This part holds a tachogenerator's stator and a sensor board in line and lets a fitter turn both together to set a motor's commutation. Datum: a step in the rear shield, rearward positive, in mm.
- Shield: bore 99 ahead of the step; three M4 threads in the step on a 124 circle at 15°, 135° and 255°; a wall 144 across behind it.
- Stator stack: 89.85 across, from -17 to -5, with a nose 2.9 wide that reaches radius 46.35 at 0°. Its winding stands 6.5 out at each end, up to 74 across. It is bonded in from the rear.
- Board: 112 across, seat at 7, three M3 screws on a 104 circle at 115°, 235° and 355°.
- A cable passes the step at 75°, radius 64.5, in a rubber grommet whose lip is 14.4 across and stands 1 behind the step.
- Adjustment at least 7° each way.
- About 100 °C. 3000 a year.

Adjustment comes first: the M4 screws pass through arc slots that allow 8° each way, and a spigot of 98.94 mm turns in the shield's 99 bore, so the stator stays central while it is set. The notch for the cable is deep enough for this swing: its floor is flat and lies 56.5 mm from the axis, and at 8° the grommet's lip, measured square to that floor, reaches in to 56.7 mm (64.5 × cos 8° − 7.2), 0.2 mm clear of it. A floor at 57 mm would meet the lip at about 6°, short of the 7° asked for, and squeeze it by 0.3 mm at 8°.

The piece is a flanged sleeve. Die casting in A380 gives the slots and the notch for the cable without machining, and aluminium keeps the stator's flux in its sheets. The flange is 134 mm across and 4 mm thick, and a raised ring behind it seats the board at 7 mm.

The 90 mm bore takes the stack, which stops against a 2 mm lip at the front. The lip's 85 mm opening clears the winding. A broached keyway 3 mm wide takes the stack's nose and fixes its angle to the board's screws; about 3 mm of wall is left outside it. Spigot, bore and board seat are turned, as these are the faces that align things.

The part in build123d (millimetres):

```python
"""Tacho carrier."""

import math
from functools import cache
from build123d import *

STOCK = 0.6
LEAD_IN = 0.5
CLEARANCE = {3: 3.4, 4: 4.5, 5: 5.5, 8: 9}
CORE_DRAFT = 2
SLIP_FIT = 0.03
CUP_BORE = 99
STEP_Z = 315
CABLE_ANGLE = 75
TACHO_D = 90
TACHO_Z = 298
TACHO_KEYWAY_W = 3
TACHO_KEYWAY_R = 46.5
CARRIER_D, CARRIER_T, CARRIER_CIRCLE, CARRIER_SWING, CARRIER_LIP = 134, 4, 124, 8, 2
BOARD_Z = 322
BOARD_D = 112
BOARD_CIRCLE = 104
UP = (Align.CENTER, Align.CENTER, Align.MIN)


def polar(radius, angle):
    return radius * math.cos(math.radians(angle)), radius * math.sin(math.radians(angle))


def bolt_circle(diameter, count, start=0):
    return [polar(diameter / 2, start + 360 * k / count) for k in range(count)]


CARRIER_ANGLE, BOARD_SCREW_ANGLE = CABLE_ANGLE + 60, CABLE_ANGLE + 40
BOARD_SCREWS = bolt_circle(BOARD_CIRCLE, 3, BOARD_SCREW_ANGLE)


def outline(points, plane=Plane.XY):
    """A closed outline through (u, v) corners; a third number rounds that corner."""
    with BuildSketch(plane) as sketch:
        corners = [p[:2] for p in points]
        clockwise = sum(a[0] * b[1] - b[0] * a[1] for a, b in zip(corners, corners[1:] + corners[:1])) < 0
        Polygon(*(corners[::-1] if clockwise else corners), align=None)
        for u, v, radius in (p for p in points if len(p) == 3):
            fillet(sketch.vertices().sort_by_distance((u, v, 0))[0], radius)
    return sketch.sketch


def section(*points):
    """The half section of a round piece: (radius, z) corners."""
    return outline(points, Plane.XZ)


CARRIER_FRONT, CARRIER_REAR = TACHO_Z - CARRIER_LIP - STEP_Z, BOARD_Z - STEP_Z
CARRIER_OUTSIDE = [((CUP_BORE - 2 * SLIP_FIT) / 2 - LEAD_IN, CARRIER_FRONT), ((CUP_BORE - 2 * SLIP_FIT) / 2, CARRIER_FRONT + LEAD_IN), ((CUP_BORE - 2 * SLIP_FIT) / 2, 0)]
CARRIER_INSIDE = [(TACHO_D / 2 + LEAD_IN, CARRIER_REAR), (TACHO_D / 2, CARRIER_REAR - LEAD_IN), (TACHO_D / 2, CARRIER_FRONT + CARRIER_LIP),
                  (TACHO_D / 2 - 2.5, CARRIER_FRONT + CARRIER_LIP), (TACHO_D / 2 - 2.5, CARRIER_FRONT - 1)]


@cache
def tacho_carrier_casting():
    s, bore, front = STOCK, TACHO_D / 2, CARRIER_FRONT - STOCK
    with BuildPart() as carrier:
        revolve(section((bore - 2.5 - s - 0.2, front), (CUP_BORE / 2 + s - 0.2, front), (CUP_BORE / 2 + s + 0.3, -s), (CARRIER_D / 2, -s), (CARRIER_D / 2 - 0.2, CARRIER_T, 1),
                        (BOARD_D / 2, CARRIER_T, 0.8), (BOARD_D / 2 - 0.2, CARRIER_REAR + s), (bore - s + 0.2, CARRIER_REAR + s), (bore - s - 0.4, CARRIER_FRONT + CARRIER_LIP + s),
                        (bore - 2.5 - s, CARRIER_FRONT + CARRIER_LIP + s)), Axis.Z)
        # Slots in which the carrier is turned to set the commutation, and a notch for the cable
        with BuildSketch(Plane.XY.offset(-1)):
            with PolarLocations(0, 3, CARRIER_ANGLE):
                SlotArc(CenterArc((0, 0), CARRIER_CIRCLE / 2, -CARRIER_SWING, 2 * CARRIER_SWING, mode=Mode.PRIVATE), CLEARANCE[4])
            with PolarLocations(CARRIER_D / 2, 1, CABLE_ANGLE):
                RectangleRounded(CARRIER_D - BOARD_D - 1, 34, 4)  # its floor clears the grommet's lip at full swing
        extrude(amount=CARRIER_T + 2, taper=-CORE_DRAFT, mode=Mode.SUBTRACT)
    return carrier.part


@cache
def make_tacho_carrier():
    with BuildPart() as carrier:
        add(tacho_carrier_casting())
        revolve(section((0, CARRIER_FRONT), *CARRIER_OUTSIDE, (CARRIER_D, 0), (CARRIER_D, CARRIER_FRONT - 1), (0, CARRIER_FRONT - 1)), Axis.Z, mode=Mode.SUBTRACT)
        revolve(section(*CARRIER_INSIDE, (0, CARRIER_FRONT - 1), (0, CARRIER_REAR + 1), (CARRIER_D, CARRIER_REAR + 1), (CARRIER_D, CARRIER_REAR)), Axis.Z, mode=Mode.SUBTRACT)
        with Locations((0, 0, CARRIER_FRONT)):
            Box(TACHO_KEYWAY_R, TACHO_KEYWAY_W, CARRIER_REAR - CARRIER_FRONT, align=(Align.MIN, Align.CENTER, Align.MIN), mode=Mode.SUBTRACT)
        with Locations(BOARD_SCREWS):
            Cylinder(3 / 2, CARRIER_REAR, align=UP, mode=Mode.SUBTRACT)
    return carrier.part


result = make_tacho_carrier()
```
